Owners fear cutting a dog's claw too short. This part stops the claw's tip behind the blades of a clipper, and swings aside when not wanted.

It turns on the blades' pivot axis, flat against the back of the rear blade. The cutting plane is 2.8 mm in front of that face, and no more than 4.5 mm of claw may pass it. The open jaws leave a gap 13.4 mm wide, centred about 24 mm from the axis.

It runs on a bush 8 mm in diameter. Between the blade and the bush's 14 mm flange there is 1.91 mm, of which a wave washer (13 x 8.4) takes 0.7 and presses with 40 N. That friction alone must hold the part where a finger leaves it.

The paw pushes on it with up to 5 N, away from the blade. It is rinsed with the tool. Yearly need: 200,000.

A single pressing of 304 sheet, 1.21 mm thick, fills the space that the washer leaves. A progressive die pierces, trims and forms it, and tumbling takes off the sharp edges.

The paddle is 15.4 mm across, wider than the gap, and centred 23.4 mm from the axis. A flat arm would stop the claw at 2.8 mm. A 1 mm step brings that to 3.8, inside the limit. The step begins 9 mm out, clear of the 14 mm hub, so the hub stays flat under the washer. Its bends have an inside radius of 1.5 mm.

The push tries to tip the hub off the blade. Even at the paddle's far rim it would take (40 x 7)/(31.1 + 7) = 7 N to do so, against the 5 N expected. The arm is 11 mm wide and bends with only about 45 MPa.

The hole is 8.2 mm, which leaves 0.2 of play on the bush. Swinging it should take about 4 N at the paddle.

The model, in CadQuery:

```python
"""Guard. The step in its arm sets how much of the claw is cut.

It turns about the Z axis. The hub meets the wave washer at z = 0, and the back of the rear blade at z = GUARD_T.
"""

from math import radians, tan
import cadquery as cq

PUNCH_PLAY = 0.2
PADDLE_D = 15.4
PADDLE_AT = 23.4
GUARD_T, GUARD_HUB, GUARD_ARM, GUARD_BLEND = 1.21, 14, 11, 2
STEP_AT, STEP_H, STEP_ANGLE, STEP_R = 9, 1, 25, 1.5
BUSH_D = 8

STEP_END = STEP_AT + STEP_H / tan(radians(STEP_ANGLE))
MITRE = GUARD_T / 2 * tan(radians(STEP_ANGLE / 2))


def near(y, z):
    return cq.selectors.NearestToPointSelector((0, y, z))


outline = (
    cq.Workplane("XY", origin=(0, 0, -2 * STEP_H))
    .circle(GUARD_HUB / 2)
    .extrude(4 * STEP_H)
    .moveTo(0, PADDLE_AT / 2)
    .rect(GUARD_ARM, PADDLE_AT)
    .extrude(4 * STEP_H)
    .moveTo(0, PADDLE_AT)
    .circle(PADDLE_D / 2)
    .extrude(4 * STEP_H)
    .edges("|Z")
    .filter(lambda e: abs(abs(e.Center().x) - GUARD_ARM / 2) < 0.01)
    .fillet(GUARD_BLEND)
)

# stepped sheet, with concentric bends
guard = (
    cq.Workplane("YZ")
    .polyline([
        (-GUARD_HUB, 0),
        (STEP_AT - MITRE, 0),
        (STEP_END - MITRE, -STEP_H),
        (PADDLE_AT + PADDLE_D, -STEP_H),
        (PADDLE_AT + PADDLE_D, GUARD_T - STEP_H),
        (STEP_END + MITRE, GUARD_T - STEP_H),
        (STEP_AT + MITRE, GUARD_T),
        (-GUARD_HUB, GUARD_T),
    ])
    .close()
    .extrude(PADDLE_D, both=True)
    .edges(near(STEP_AT + MITRE, GUARD_T) + near(STEP_END - MITRE, -STEP_H))
    .fillet(STEP_R + GUARD_T)
    .edges(near(STEP_AT - MITRE, 0) + near(STEP_END + MITRE, GUARD_T - STEP_H))
    .fillet(STEP_R)
)

bore = (
    cq.Workplane("XY", origin=(0, 0, -2 * STEP_H))
    .circle((BUSH_D + PUNCH_PLAY) / 2)
    .extrude(4 * STEP_H)
)

result = guard.intersect(outline).cut(bore)
```
